At the end of each drone arm we need a housing that joins the arm tube to the motor and shelters the speed controller.

Use the motor's axis, at the tube's height, as datum; x points outboard. The 26 mm tube arrives from inboard and ends at x −61, with a key hole on top at x −70. A motor plate closes the housing above and a heat sink below, both drilled for M3 at x ±48.5, y ±22 mm. The controller stands on the heat sink, centred at x −11: 62 long, 36 wide, and 19 high with its plug. On four of the six arms a spray-nozzle plate sits against the outer end at x 54, with M3 holes at y ±9, level with the tube.

Loads are 120 N of lift and 4.2 N m about the motor's axis. Expect spray, dust and knocks. 1,200 a year, all alike.

Both lids are separate parts, so the housing can be an open frame, milled right through from 6061-T6. Between the lids it is 108 × 54 mm and 22 mm high, which leaves 3 mm above the controller's plug.

The room inside is 96 × 48 mm. Its 12 mm corner radii suit a stout cutter and leave solid metal for the M3 threads, tapped 7 mm deep from both faces. The side walls are 3 mm. The outer end wall is 6 mm, so it holds the nozzle plate's threads; they are in every piece, so any mount fits any arm. But they run right through into the room, and on the two arms without a nozzle plate they would stand open: two M3 holes that let spray in to the controller. There an M3 × 6 button-head screw set in sealant closes each, and ends flush with the wall's inside; four go on the parts list for each aircraft.

Toward the tube the frame runs on at its full width to x −80, solid but for the bore, and its middle grows into a block 32 wide and 35 high; then comes a neck with a slit pinch collar. The tube goes 39 mm into a 26.1 mm bore and stops on the step to an 18 mm cable bore. A key screw from above sets the motor upright. Lift at the collar's mouth makes only 120 N × 100 mm = 12 N m.

CAD program (CadQuery, mm):

```python
"""Motor mount."""

import math
import cadquery as cq

CLEAR = {3: 3.4, 4: 4.5, 6: 6.6}  # clearance holes
LEAD_IN = 0.5
TUBE_BORE = 26.1
CABLE_BORE = 18
COLLAR_D, COLLAR_L, NECK_D = 33, 12, 31
EAR_T, EAR_REACH, EAR_SCREW = 12, 8, 4  # reach and screw, beyond the collar
CORNER_R = 3.5
SLIT, SLIT_SAW, SLIT_AT = 1.2, 50, (5.5, -20)
BLOCK_H = 35
ROOT_THREAD = 7
HINGE_W = 32
MOUNT_MOUTH, MOUNT_BACK, MOUNT_SEAT, MOUNT_KEY = -100, -80, -61, -70
MOUNT_L = 108
MOUNT_W = 54
MOUNT_H = 22
MOUNT_ROUND = 3
ROOM_L, ROOM_W, ROOM_ROUND = 96, 48, 12
MOUNT_SCREWS = [(x, y) for x in (-48.5, 48.5) for y in (-22, 22)]
NOZZLE_SCREW_Y = 9


def tapped(m, z, depth):
    """A blind thread, with the drill's run-on and point beyond it."""
    core = m - {3: 0.5, 4: 0.7}[m]
    return (
        cq.Workplane("XZ")
        .polyline([
            (0, z),
            (m / 2, z),
            (m / 2, z - depth),
            (core / 2, z - depth),
            (core / 2, z - depth - 2),
            (0, z - depth - 2 - 0.3 * core),
        ])
        .close()
        .revolve(360, (0, 0, 0), (0, 1, 0))
    )


# plate, with the block for the arm tube at its back
mount = (
    cq.Workplane("XY")
    .box(MOUNT_L / 2 - MOUNT_BACK, MOUNT_W, MOUNT_H)
    .edges("|Z")
    .fillet(MOUNT_ROUND)
    .translate(((MOUNT_BACK + MOUNT_L / 2) / 2, 0, 0))
)
block = (
    cq.Workplane("XY")
    .box(-MOUNT_L / 2 - MOUNT_BACK, HINGE_W, BLOCK_H)
    .translate(((MOUNT_BACK - MOUNT_L / 2) / 2, 0, 0))
)
room = cq.Workplane("XY").box(ROOM_L, ROOM_W, MOUNT_H).edges("|Z").fillet(ROOM_ROUND)
mount = mount.union(block).cut(room)

# neck and collar, with a pinch ear
mouth = cq.Workplane("YZ", origin=(MOUNT_MOUTH, 0, 0))
neck = mouth.circle(NECK_D / 2).extrude(MOUNT_BACK - MOUNT_MOUTH)
reach = COLLAR_D / 2 + EAR_REACH
ear = mouth.center(-reach / 2, 0).rect(reach, EAR_T).extrude(COLLAR_L)
ear_root = -math.sqrt(COLLAR_D**2 - EAR_T**2) / 2
collar = (
    cq.Workplane("YZ", origin=(MOUNT_MOUTH, 0, 0))
    .circle(COLLAR_D / 2)
    .extrude(COLLAR_L)
    .union(ear)
    .edges("|X")
    .edges(cq.selectors.BoxSelector(
        (MOUNT_MOUTH, ear_root - 0.5, -EAR_T),
        (MOUNT_MOUTH + COLLAR_L, ear_root + 0.5, EAR_T),
    ))
    .fillet(CORNER_R)
)
mount = mount.union(neck).union(collar)

# tube seat with its lead-in, and the cable bore on into the room
bore = (
    cq.Workplane("XY")
    .polyline([
        (MOUNT_MOUTH, 0),
        (MOUNT_MOUTH, TUBE_BORE / 2 + LEAD_IN),
        (MOUNT_MOUTH + LEAD_IN, TUBE_BORE / 2),
        (MOUNT_SEAT, TUBE_BORE / 2),
        (MOUNT_SEAT, CABLE_BORE / 2),
        (-ROOM_L / 2, CABLE_BORE / 2),
        (-ROOM_L / 2, 0),
    ])
    .close()
    .revolve(360, (0, 0, 0), (1, 0, 0))
)
mount = mount.cut(bore)

# slit and pinch screw
slit = (
    cq.Workplane("XY", origin=(MOUNT_MOUTH - SLIT_AT[0], SLIT_AT[1], 0))
    .circle(SLIT_SAW / 2)
    .extrude(SLIT / 2, both=True)
)
pinch = (MOUNT_MOUTH + COLLAR_L / 2, -COLLAR_D / 2 - EAR_SCREW, 0)
pinch_clear = cq.Workplane("XY", origin=pinch).circle(CLEAR[3] / 2).extrude(EAR_T / 2)
pinch_thread = cq.Workplane("XY", origin=pinch).circle(3 / 2).extrude(-EAR_T / 2)
mount = mount.cut(slit).cut(pinch_clear).cut(pinch_thread)

# key screw
key = cq.Workplane("XY", origin=(MOUNT_KEY, 0, 0)).circle(3 / 2).extrude(BLOCK_H / 2)
mount = mount.cut(key)

# cover screws, from both sides
thread = tapped(3, MOUNT_H / 2, ROOT_THREAD)
for x, y in MOUNT_SCREWS:
    mount = mount.cut(thread.translate((x, y, 0)))
    mount = mount.cut(thread.mirror("XY").translate((x, y, 0)))

# without a nozzle plate, an M3 x 6 screw in sealant closes it
nozzle_screws = (
    cq.Workplane("YZ", origin=(ROOM_L / 2, 0, 0))
    .pushPoints([(-NOZZLE_SCREW_Y, 0), (NOZZLE_SCREW_Y, 0)])
    .circle(3 / 2)
    .extrude((MOUNT_L - ROOM_L) / 2)
)
result = mount.cut(nozzle_screws)
```
